The valve block of a bottle-top dispenser has a waist with open coring pockets, and this piece covers them; it comes off by hand for cleaning and may go through a 121 °C autoclave. Measured from the block's axis and the waist's mid-height, the waist is 47.5 mm in diameter between two 50 mm flanges 19.4 mm apart, with a level 15.6 mm neck on one side, where a nut 24 mm across begins 26.5 mm out, and an 8 mm boss opposite that ends 24.6 mm out. It carries no load except its own fitting, and 15,000 are needed a year.

The flanges keep a closed ring from going on, so this is an open one, sprung on from the side. PP takes that: with a wall of 1.2 mm, even flattening it would strain the surface by only 0.6 / 24.4 = 2.5%, away from the holes.

It is 19.1 mm high, which leaves 0.3 mm between the flanges, and its smaller end is 47.6 mm inside, close on the waist. The ends stand 2 mm apart at the neck, in line with a 16.2 mm hole. The 24 mm nut hides both hole and gap. An 8.2 mm hole opposite takes the boss and keeps the band from turning.

It is injection moulded on a straight core, with a side pin for each opening. Draft makes one edge 0.27 mm larger in radius, so that edge stands slightly proud of the flange.

The model, in CadQuery:

```python
"""Band."""

from math import radians, tan
import cadquery as cq

DRAFT = 0.8
SLOPE = tan(radians(DRAFT))
PLAY = 0.3
BLOCK_D = 50
COLLAR_H = 26
WAIST_TOP = 45.4
BAND_WALL = 1.2
VENT_BOSS_D = 8
OUTLET_NECK = 15.6

r, h = BLOCK_D / 2, (WAIST_TOP - COLLAR_H - PLAY) / 2
band = (
    cq.Workplane("XZ")
    .polyline([(r - BAND_WALL + 2 * h * SLOPE, -h), (r + 2 * h * SLOPE, -h), (r, h), (r - BAND_WALL, h)])
    .close()
    .revolve(360, (0, 0, 0), (0, 1, 0))
)
outlet = (
    cq.Workplane("YZ")
    .circle(OUTLET_NECK / 2 + PLAY)
    .extrude(-BLOCK_D)
)
slit = cq.Workplane("YZ").rect(2, 3 * h).extrude(-BLOCK_D)  # the ends meet behind the nut
vent = cq.Workplane("YZ").circle(VENT_BOSS_D / 2 + 0.1).extrude(BLOCK_D)

result = band.cut(outlet).cut(slit).cut(vent)
```
